Design a curved guard for the rim of a round cover disc on a toy's elbow. It gives the disc a coloured edge and hides a 13 mm wide flat on the rim. There is one guard on each side of the toy, 200,000 a year in all.

From the disc's axis, and outward from the toy's middle plane: the ABS disc slopes from 31.5 radius at 61 out to 42 radius at 56 out. Below the disc, the drum behind it keeps a radius of 42 and goes on inward from 54 out. The disc has two 3 mm holes at 36.5 radius, 60° apart, and the flat lies midway between them. The guard should cover at least a quarter of the rim, centred on the flat.

A child can get a fingernail under it, so it must stay on under a 70 N pull. It is never taken off the disc again.

Permanent, ABS on one side, and no room for screws: that points to an ABS moulding held by solvent cement. The guard spans 105°, and its underside follows the disc's slope within about 0.1 mm. The bonded face is 0.29 × π × (42² − 32.5²), about 650 mm², so a 70 N pull asks 0.1 MPa of the cement on average. Peeling from one end asks more, and has to be tested.

Two 2.94 mm pegs fit the disc's holes closely and place the guard while the cement sets.

The section is an angle. One leg lies on the slope, about 2 mm thick at its inner edge. The other is 3.4 thick and turns down over the rim to 48 out, well past the drum's face, so a fingernail meets the drum and not the glued joint. Its inner radius of 42.6 clears the drum.

Everything opens along the axis, so the tool needs no slides. It is gated in the middle of the turned-down lip.

CAD program (CadQuery, mm):

```python
"""Rim guard."""

from math import cos, radians, sin
import cadquery as cq

PEG, SNUG = 3, 0.06  # pegs that locate the trim, and the play of a snug or cemented seat
DISC_TOP = 65
GUARD_SPAN = 105
GUARD_PEGS = (-30, 30)
GUARD_IN = 48


def polar(r, angle):
    return r * cos(radians(angle)), r * sin(radians(angle))


def guard_pegs():
    return [polar(36.5, a) for a in GUARD_PEGS]


half = GUARD_SPAN / 2

sector = (
    cq.Workplane("XY")
    .workplane(offset=GUARD_IN - 1)
    .polyline([(0, 0), polar(80, -half), (80, 0), polar(80, half)])
    .close()
    .extrude(DISC_TOP - (GUARD_IN - 1), taper=2)
)

pegs = (
    cq.Workplane("XY")
    .workplane(offset=59.6)
    .pushPoints(guard_pegs())
    .circle((PEG - SNUG) / 2)
    .extrude(55.8 - 59.6)
)

guard = (
    cq.Workplane("XZ")
    .polyline([(32.5, 60.6), (32.6, 62.8), (43.5, 58.6), (45.85, 55.5), (46, GUARD_IN), (42.6, GUARD_IN), (42.3, 55.85)])
    .close()
    .revolve(360, (0, 0), (0, 1))
    .intersect(sector)
    .union(pegs)
)

result = guard
```
